The turret of a one-tonne demolition machine stands on a plate that bridges the chassis. Along each side of the chassis a rail carries that plate. Measure from the turret's axis: x across the machine, y along it.

- Below: the chassis wall, welded steel, from x = 168.7 to 175, with a straight top edge.
- Above: the bridging plate, held by four M12 screws at x = 200, y = ±130 and ±225, which reach 19 mm below its underside.
- Between the two rails, a motor 310 mm wide is lowered in.
- The turret can tilt the plate with 6.4 kNm in any direction.
- Both rails must give one flat plane, or the turret's bearing is warped.
- The machine works in wet dust. 300 rails a year.

Flatness after welding is the hard part, so the rail starts as 19 mm S355 plate, laser-cut, and is faced to 18 mm together with its twin once the chassis is welded.

It is 60 mm wide, from x = 160 to 220. The inner edges then stand 320 mm apart, 5 mm clear of the motor on each side, and 20 mm of steel remains outside the screw line. At 500 mm long it reaches 25 mm past the end screws.

Tilt toward a corner loads one end screw most. Its lengthwise part gives up to 6.4 kNm × 0.225 / (4 × (0.13² + 0.225²)) = 5.3 kN and its sideways part up to 6.4 × 0.2 / (8 × 0.2²) = 4.0, so the worst is √(5.3² + 4.0²) = 6.7 kN. Threads tapped right through the 18 mm give one and a half diameters of hold, with no nuts to reach underneath. The screws stand 25 mm outside the wall. Over 70 mm of rail, 6.7 kN × 25 mm bends it to about 45 MPa. The 6.3 mm wall could not take that moment over the same length: 6.7 kN × 28 mm, measured from its middle, would make about 400 MPa. The bolted plate spares it, for it bears on the rail's outer edge, 20 mm beyond the screws, and keeps the rail from tipping. That raises the worst screw's load to 6.7 × (28 + 20) / 20 = 16 kN, about half of the 30 kN or more to which an M12 of grade 8.8 is tightened, so the rail needs no gussets.

CAD program (CadQuery, mm):

```python
"""Seat rail."""

import cadquery as cq

RAIL_X, SEAT_RAIL_SIZE, SEAT_RAIL_HIGH = 190, (60, 500), 18  # faced after welding
SEAT_SCREWS = [(200, y) for y in (-225, -130, 130, 225)]

thickness = SEAT_RAIL_HIGH

rail = (
    cq.Workplane("XY")
    .center(RAIL_X, 0)
    .rect(*SEAT_RAIL_SIZE)
    .extrude(thickness)
    .edges("|Z")
    .fillet(6)
)

holes = cq.Workplane("XY").pushPoints(SEAT_SCREWS).circle(12 / 2).extrude(thickness)

result = rail.cut(holes)
```
